A vehicle's plastic dashboard is held down near its front edge by two screws, high above the nearest frame tube. This part carries one screw.

- Frame tube: 32 mm round, welded 6061, level and running across the vehicle. Its axis is the datum.
- Dashboard: its flat, level underside is 248 mm above the datum and 30 mm behind it.
- Screw: M8 × 20, vertical, from above, through a 2 mm washer and 4 mm of sheet.
- Load: half of a 5 kg dashboard shaken at 3 g, about 74 N sideways at the top.
- The screw must come out and go back many times.
- Rain and spray; 400 a year.

The straight line from tube to screw is 250 mm long and leans back by 6.9°. A plain round rod along that line does the job without a bend or a bracket.

At 20 mm diameter its section modulus is 785 mm³. The side load acts 232 mm above the tube's surface: 74 × 232 / 785 = 22 MPa, well under the 115 at which welded 6061 yields. The diameter also leaves metal round an M8 thread that runs at a slant to the rod.

The foot is notched to 32 mm so that it sits on the tube for welding. The top is cut level, not square, so the sheet lies flat on it. The hole is drilled vertically and threaded 17 mm deep; the screw uses 14 of that.

The model, in CadQuery:

```python
"""Dash stud. The origin is on the frame tube's axis, x runs along the tube and z along the rod; fitted, the rod leans back toward -y by STUD_LEAN, which brings its slanted end level."""

import math
import cadquery as cq

PITCH = {3: 0.5, 4: 0.7, 5: 0.8, 6: 1, 8: 1.25, 10: 1.5, 12: 1.75, 20: 2.5}
COWL_Y = 1128
TUBE_D = 32
STUD_D = 20
DASH_T = 4
DASH_TOP = 255
DASH_RECESS = 3
DASH_SCREW_Y = 1098


def tapped_hole(plane, d, depth, thread):
    """A tapped hole's cutter, drilled down the y axis of the workplane; thread: tapped depth."""
    core = round(d - PITCH[d] + 0.01, 1) / 2
    return (
        plane.polyline([(0, 0), (d / 2, 0), (d / 2, -thread), (core, -thread), (core, -depth), (0, -depth - 0.6 * core)])
        .close()
        .revolve(360, (0, 0), (0, 1))
    )


STUD_TOP = cq.Vector(0, DASH_SCREW_Y - COWL_Y, DASH_TOP - DASH_RECESS - DASH_T)  # as fitted, from the frame tube's axis to the underside of the sheet: y forward, z up
STUD_LEAN = math.degrees(math.atan2(-STUD_TOP.y, STUD_TOP.z))
STUD_END = (0, 0, STUD_TOP.Length)

stud = cq.Workplane("XY", origin=(0, 0, STUD_D / 2)).circle(STUD_D / 2).extrude(STUD_TOP.Length)

slanted_end = (
    cq.Workplane("XY", origin=STUD_END)
    .transformed(rotate=(-STUD_LEAN, 0, 0))
    .rect(2 * STUD_D, 2 * STUD_D)
    .extrude(STUD_D)
)
tube = cq.Workplane("YZ").circle(TUBE_D / 2).extrude(30, both=True)
screw_hole = tapped_hole(cq.Workplane("XZ", origin=STUD_END).transformed(rotate=(-STUD_LEAN, 0, 0)), 8, 21, 17)

result = stud.cut(slanted_end).cut(tube).cut(screw_hole)
```
